Nitrogen at up to 2.4 bar inflates a door seal, and a pressure switch must read the line close to the seal to prove that the door is locked. The part joins three things on a 12 mm plastic panel, with a 13 mm hole in the panel as datum. A 4 mm tube arrives along the panel's face, and another leaves through the hole. Both use M5 push-in fittings, 10 mm across flats, with 4 mm of thread. The switch has a G1/8 thread 7 mm long and faces away from the panel; from 6 mm above its seat its body is 28 mm across. The gas is dry, filtered and at room temperature. The part must be fixed from the switch's side.

This is a tee with its ports on three sides, so I saw a piece of 20 mm square aluminium bar and drill and tap it from three sides. Dry nitrogen doesn't attack 6061, and 2.4 bar is no load for it.

The outlet is in the foot, over the panel's hole. The G1/8 port is straight above it, and their drillings meet. The inlet comes in from one side, 7 mm above the panel, so the fitting's corners clear the panel by about 1 mm.

Two 3.4 mm holes for M3 screws run right through, 18 mm to either side of the middle. There the screw heads lie just outside the switch's 28 mm body, so a key still reaches them with the switch in place. That sets the length at 44 mm.

The part in OpenSCAD (millimetres):

```openscad
// Seal gas block. A tee: the door seal's gas comes in at -x and leaves through the panel, z = 0; the switch stands on top.

$fn = 96;
eps = 0.01;

CLEAR_3 = 3.4;
G18 = 9.73;  // pipe thread G1/8
G18_PITCH = 0.907;
G18_CORE = 8.8;  // tap drill
RUN_OUT = 2.5;  // pitches of drilled hole under a blind thread
PUSH_IN_THREAD = 5;
PUSH_IN_DEPTH = 5.5;
SIDE_PORT_DEPTH = 8.5;
SEAL_BLOCK = [20, 44, 20];
SEAL_BLOCK_PORT_Z = 7;
SEAL_BLOCK_SCREWS = [for (s = [-1, 1]) [0, s * 18, 0]];
SEAL_BLOCK_INLET = [-SEAL_BLOCK[0] / 2, 0, SEAL_BLOCK_PORT_Z];

wide = SEAL_BLOCK[0];
long = SEAL_BLOCK[1];
high = SEAL_BLOCK[2];
way = 4.2;  // tap drill of the push-in thread


// A hole up along z, its mouth at z = 0.
module drill(d, depth) {
    translate([0, 0, -eps])
        cylinder(d = d, h = depth + eps);
}

// A blind thread with its tap drill's run-out.
module tapped(d, core, pitch, depth) {
    drill(d, depth);
    drill(core, depth + RUN_OUT * pitch);
}

module push_in() {
    drill(PUSH_IN_THREAD, PUSH_IN_DEPTH);
    drill(way, wide / 2);
}

module tee() {
    difference() {
        translate([-wide / 2, -long / 2, 0])
            cube([wide, long, high]);

        translate([0, 0, high])
            rotate([180, 0, 0])
                tapped(G18, G18_CORE, G18_PITCH, SIDE_PORT_DEPTH);

        push_in();
        translate(SEAL_BLOCK_INLET)
            rotate([0, 90, 0])
                push_in();

        for (p = SEAL_BLOCK_SCREWS)
            translate(p)
                drill(CLEAR_3, high + eps);
    }
}

tee();
```
